Between the two end shields of a 1.5 kW servo motor sits the housing, which holds the wound stator and carries its heat to the outside air. The stator is 110 mm across and 48 mm long, and its winding heads stand 10 mm beyond each end. They must clear the shields' spigots, 110 mm across and 4 mm long, by 3 mm. The shields are 130 mm square, and each is held by four M5 screws at (55.5, 33) mm from the axis, seen from behind, and its quarter turns. Four M8 flange screws on a 145 mm circle, at 45°, have 13 mm heads and are tightened from behind, along the housing. Peak torque is 18 Nm. The motor works in flour dust and is hosed down, so both shields close on the housing with flange sealant; 500 are needed a year.

The section is the same from end to end, so a sawn length of 6063-T6 extrusion gives the square outside, the corner flutes for the flange screws' key and the four screw ports in one step. The length follows from the stator: 48 + 2 × (10 + 3 + 4) = 82 mm.

The extruded bore is 106 mm. From the front it is opened to 110.1 mm for 65 mm, and the stator stops on the shoulder that remains, centred along the housing. The 0.1 mm is for epoxy, which carries 18 Nm at only 0.02 MPa and conducts heat to the wall. The rear is bored to the same size, 6 mm deep, for the other spigot.

About 9 mm of wall is left at the flutes. The ports are tapped M5, 20 mm deep from both ends, with 7 mm of metal on either side of the thread.

The part in CadQuery (millimetres):

```python
"""Tool motor housing. Z runs rearward from the front shield's outer face, so the housing's front lies at 20."""

import cadquery as cq
from math import hypot

size, corner = 130, 21
circle, screw = 145, 8
front, body = 20, 82
stator, stack = 110, 48
tie, tie_at = 5, (55.5, 33)
SPIGOT = 4
PITCH = {3: 0.5, 4: 0.7, 5: 0.8, 6: 1, 8: 1.25, 10: 1.5, 12: 1.75, 16: 2, 20: 2.5, 24: 3}
HEAD = {3: 5.5, 4: 7, 5: 8.5, 6: 10, 8: 13, 10: 16, 12: 18, 16: 24, 20: 30, 24: 36}
BOND = 0.1


def fourfold(x, y):
    return [(x, y), (-y, x), (-x, -y), (y, -x)]


LEAD_IN = 1
PORT_DEPTH = 20

shield = front + body
tie_points = fourfold(*tie_at)


def from_axis(edge):
    return hypot(edge.Center().x, edge.Center().y)


def motor_block():
    """A square with bevelled corners, each fluted for a flange screw."""
    flute = HEAD[screw] / 2 + 2
    floor = hypot(circle / 2 - flute, flute)  # from the axis to the flute's inner corners
    return (
        cq.Workplane("XY", origin=(0, 0, front))
        .box(size, size, body, centered=(True, True, False))
        .edges("|Z")
        .chamfer(corner)
        .cut(
            cq.Workplane("XY", origin=(0, 0, front))
            .polarArray(circle / 2, 45, 360, 4)
            .rect(2 * flute, 2 * flute)
            .extrude(body)
        )
        .edges("|Z")
        .filter(lambda e: from_axis(e) > floor + 1)
        .fillet(4.2)
        .edges("|Z")
        .filter(lambda e: from_axis(e) < floor + 1)
        .fillet(flute - 1.5)
    )


def motor_bore():
    """The stator seat from the front, the rear pilot from the back and the extrusion's own bore between them."""
    seat = (stator + BOND) / 2
    inner = (stator - 4) / 2
    seat_end = front + (body + stack) / 2
    pilot_end = shield - SPIGOT - 2
    return (
        cq.Workplane("XZ")
        .polyline([
            (0, front),
            (seat + LEAD_IN, front),
            (seat, front + LEAD_IN),
            (seat, seat_end),
            (inner, seat_end),
            (inner, pilot_end),
            (seat, pilot_end),
            (seat, shield - LEAD_IN),
            (seat + LEAD_IN, shield),
            (0, shield),
        ])
        .close()
        .revolve(360, (0, 0, 0), (0, 1, 0))
    )


def screw_holes(d, z, depth):
    return cq.Workplane("XY", origin=(0, 0, z)).pushPoints(tie_points).circle(d / 2).extrude(depth)


housing = (
    motor_block()
    .cut(motor_bore())
    .cut(screw_holes(tie - PITCH[tie], front, body))
    # screw ports
    .cut(screw_holes(tie, front, PORT_DEPTH))
    .cut(screw_holes(tie, shield, -PORT_DEPTH))
)

result = housing
```
